Please design the piece that ties together the lower ends of the two moving channels in a forklift mast.

Datum: midway between the channels, at half their depth; x rearward, z up from their lower ends. The channels' outer faces are at y ±297 and they reach from x -65 to +65, with walls of 20 and flanges 55 wide pointing inward. They rise 850.

What is in the way:
- A fixed lift cylinder, 82 in diameter, at x +2, y 0, over the whole height.
- A fixed scanner at x -75 to +5, y 75 to 155, z -33 to +47 when the mast is down.
- Fixed cross ties, whose front faces are at x +65; your part passes them.
- The mast's floor, at z -60.

A sideways stop at 0.1 g puts up to 1.8 kN sideways on one channel at half its depth. Painted, indoors, 40 a year.

Most of the shape is what the obstacles leave. The straight line between the channels is blocked by cylinder and scanner, so the tie has to run behind both and still pass the cross ties.

It is one 20 mm plate of S355, laser-cut and welded under the channel ends. Two feet, 117 wide and 128 deep, cover the channels. Between them a bar runs along the rear: its back edge is at x 63, 2 mm clear of the ties, and its front edge at x 47 in the middle, 4 mm clear of the cylinder. Towards the feet the bar widens to 36, still behind the scanner.

The middle, 16 × 20, is the weak point. The side force acts 55 mm ahead of it: 1.8 kN × 55 / 853 mm³ is about 115 MPa, plus 6 of direct stress. S355 carries that.

The model, in CadQuery:

```python
"""Inner foot. It is cut back round the lift cylinder and the front scanner.
Here x runs from the truck's front axle and z from the ground: the brief's datum lies at x -207, y 0, z 155."""

import cadquery as cq

PLATE = 20
MAST_X = -207
MAST_DEPTH = 130
MAST_FRONT, MAST_BACK = MAST_X - MAST_DEPTH / 2, MAST_X + MAST_DEPTH / 2
INNER_HALF = 297
INNER_LOW = 155
RAM_OD = 82
RAM_X = -205

ram_edge = RAM_X + RAM_OD / 2 + 4
side = [(ram_edge, 50), (-180, 180), (MAST_FRONT, 180), (MAST_FRONT, INNER_HALF), (MAST_BACK - 2, INNER_HALF)]


def corners(x, y):
    """The upright edges at x, y and x, -y."""
    return cq.selectors.BoxSelector((x - 1, -y - 1, INNER_LOW - PLATE), (x + 1, y + 1, INNER_LOW))


result = (
    cq.Workplane("XY", origin=(0, 0, INNER_LOW - PLATE))
    .polyline([(x, -y) for x, y in side] + side[::-1])
    .close()
    .extrude(PLATE)
    .edges("|Z").edges(corners(ram_edge, 50)).fillet(15)
    .edges("|Z").edges(corners(-180, 180)).fillet(10)
)
```
